- Fixed link between a robot's foot and the output of its base reducer; the robot turns above it.
- Datum: the reducer's output face. It has a Ø70 recess 3 deep and twelve M8 threads on a 100 circle.
- A cable tube, Ø30 outside and Ø25 inside, ends 7 mm below that face and is bonded in.
- The foot has a flat top, Ø156, with a Ø70 bore. Twelve M8 x 35 screws come up through its 18 mm web on a 110 circle.
- The foot also has a reamed hole and a radial slot for Ø8 pins, 136 apart.
- Torque 900 N m, tilting moment 1,560 N m.
- 200 a year.

Two rings of M8 screws, on 100 and 110 circles, have to share one disc. I turn them 15° apart, which leaves 3.6 mm between each counterbore and the next thread. With full preload on both sides of that wall, the hub is C45 steel, turned from bar and blackened.

The disc is Ø156 like the foot and 22 thick. The reducer's screws clamp a 10 mm web, with heads sunk 12 deep so that the foot can lie flat. The foot's screws get 17 mm of thread. At 16 kN each they hold 12 x 16 x 0.15 x 55 = 1,580 N m by friction against 900, and the tilt adds 4.7 kN to the worst one.

A pilot of 69.9 centres the foot with a little play, so that it doesn't fight the two dowels pressed in beside it.

The part in CadQuery (millimetres):

```python
"""Base hub."""

import cadquery as cq

FIT, WIDE_FIT = 0.04, 0.1  # play of a pilot in a turned bore, and in a milled one or beside a round dowel hole, off the shaft
BOND = 0.06  # gap of a bonded seat
CLEAR = {2: 2.4, 3: 3.4, 4: 4.5, 5: 5.5, 6: 6.6, 8: 9, 10: 11, 12: 13.5}
COUNTERBORE = {3: 6, 4: 8, 5: 9.5, 6: 11, 8: 14, 12: 20}
CYCLOID = dict(out_pcd=100, out_n=12, out_m=8, pilot=70)
LARGE = dict(tube_bore=25, tube_bearing=(30, 37, 4))
HUB_WEB = 10
TUBE_SEAT = 7
BASE_HUB = dict(d=156, long=22, pilot=70, pilot_long=5, pcd=110, n=12, m=8, dowel_pcd=136)
DOWEL_LONG, DOWEL_IN = 12, 5


def base_hub_body(h, g, m):
    bore, seat = m["tube_bore"] / 2, (m["tube_bearing"][0] + BOND) / 2
    pilot, end = (h["pilot"] - WIDE_FIT) / 2, -h["long"] - h["pilot_long"]
    gear_pilot = (g["pilot"] - FIT) / 2
    return (
        cq.Workplane("XZ")
        .moveTo(bore, -TUBE_SEAT)
        .lineTo(bore, end + 3)
        .tangentArcPoint((3, -3))
        .lineTo(pilot - 0.8, end)
        .lineTo(pilot, end + 0.8)
        .lineTo(pilot, -h["long"])
        .lineTo(h["d"] / 2 - 0.5, -h["long"])
        .lineTo(h["d"] / 2, -h["long"] + 0.5)
        .lineTo(h["d"] / 2, -1)
        .lineTo(h["d"] / 2 - 1, 0)
        .lineTo(gear_pilot, 0)
        .lineTo(gear_pilot, 2)
        .lineTo(gear_pilot - 0.5, 2.5)
        .lineTo(seat + 0.5, 2.5)
        .lineTo(seat, 2)
        .lineTo(seat, -TUBE_SEAT)
        .close()
        .revolve(360, (0, 0, 0), (0, 1, 0))
    )


def dowel_hole(d, depth):
    """A reamed hole with its drill point, upwards from the origin."""
    return (
        cq.Workplane("XZ")
        .polyline([(0, -0.5), (d / 2, -0.5), (d / 2, depth), (0, depth + 0.3 * d)])
        .close()
        .revolve(360, (0, 0, 0), (0, 1, 0))
    )


h, g = BASE_HUB, CYCLOID
foot = cq.Workplane(cq.Plane(origin=(0, 0, -h["long"]), xDir=(1, 0, 0), normal=(0, 0, -1)))

hub = (
    base_hub_body(h, g, LARGE)
    .copyWorkplane(foot)
    .polarArray(g["out_pcd"] / 2, 0, 360, g["out_n"])
    .cboreHole(CLEAR[g["out_m"]], COUNTERBORE[g["out_m"]], h["long"] - HUB_WEB)
    .copyWorkplane(foot)
    .polarArray(h["pcd"] / 2, 180 / h["n"], 360, h["n"])
    .hole(h["m"])
)

dowel = dowel_hole(8, DOWEL_LONG - DOWEL_IN + 1)
for x in (h["dowel_pcd"] / 2, -h["dowel_pcd"] / 2):
    hub = hub.cut(dowel.translate((x, 0, -h["long"])))

result = hub
```
